This part gathers heat from a 25 W processor and its chipset and hands it to four 4 mm heat pipes; 2,000 are needed a year. In mm from the processor's centre, copper blocks are soldered underneath, 32 square at (0, 0) and 20 square at (0, -48), and the pipes lie on top at x = ±3 and ±9, running back from y = 29, where they turn upwards. Shoulder screws of 4 diameter at (±20.5, ±20.5) press down on it through springs of 6 diameter, 14 N each; pillars with M3 studs 5 long stand at (±20.5, ±9); a second sink lies flat on top, on M3 screws at (20.5, -51) and (20.5, -69); and memory sockets begin at x = -34.75.

Heat has to cross from the blocks into the pipes with little metal between, so the pipes are sunk into the plate. It is 6063-T6, 55 x 105 x 5 mm. Four grooves 4 mm deep with round bottoms leave 1 mm under each pipe and bring the pipe tops flush.

The grooves run straight through, so one pass each with a 4 mm ball mill makes them. Solder doesn't wet bare aluminium readily; the plate is nickel-plated before the pipes and blocks go on.

The front edge stops at y = 27.5, 1.5 mm short of the pipe bends. The 5 mm thickness gives the pillar studs their full thread. The spring screws pass through 4.5 mm holes, so the plate can slide on their shoulders and settle level on the processor.

The part in CadQuery (millimetres):

```python
"""Heat spreader."""

import cadquery as cq

m3 = 3
south_at = (28, 78)
cpu_at = (-26, 138)
plate_w = 55
plate_t = 5
spreader_l = 105
pipe_d = 4
pipe_x = (-9, -3, 3, 9)
cpu_pitch = 41
spring_hole = 4.5
cpu_screws = [(x * cpu_pitch / 2, y * cpu_pitch / 2) for x in (-1, 1) for y in (-1, 1)]
heat_pillars = [(x * cpu_pitch / 2, y) for x in (-1, 1) for y in (-9, 9)]
sink_screws = [(cpu_pitch / 2, south_at[1] - cpu_at[1] + y) for y in (-9, 9)]
long = spreader_l
end = plate_w / 2
holes = [(spring_hole, cpu_screws), (m3, heat_pillars + sink_screws)]

part = (
    cq.Workplane("XY")
    .center(0, end - long / 2)
    .box(plate_w, long, plate_t, centered=(True, True, False))
)
pipes = (
    cq.Workplane("XZ")
    .pushPoints([(x, plate_t) for x in pipe_x])
    .slot2D(2 * pipe_d, pipe_d, 90)
    .extrude(long, both=True)
)
part = part.cut(pipes)
for d, places in holes:
    part = part.cut(cq.Workplane("XY").pushPoints(places).circle(d / 2).extrude(plate_t))

result = part
```
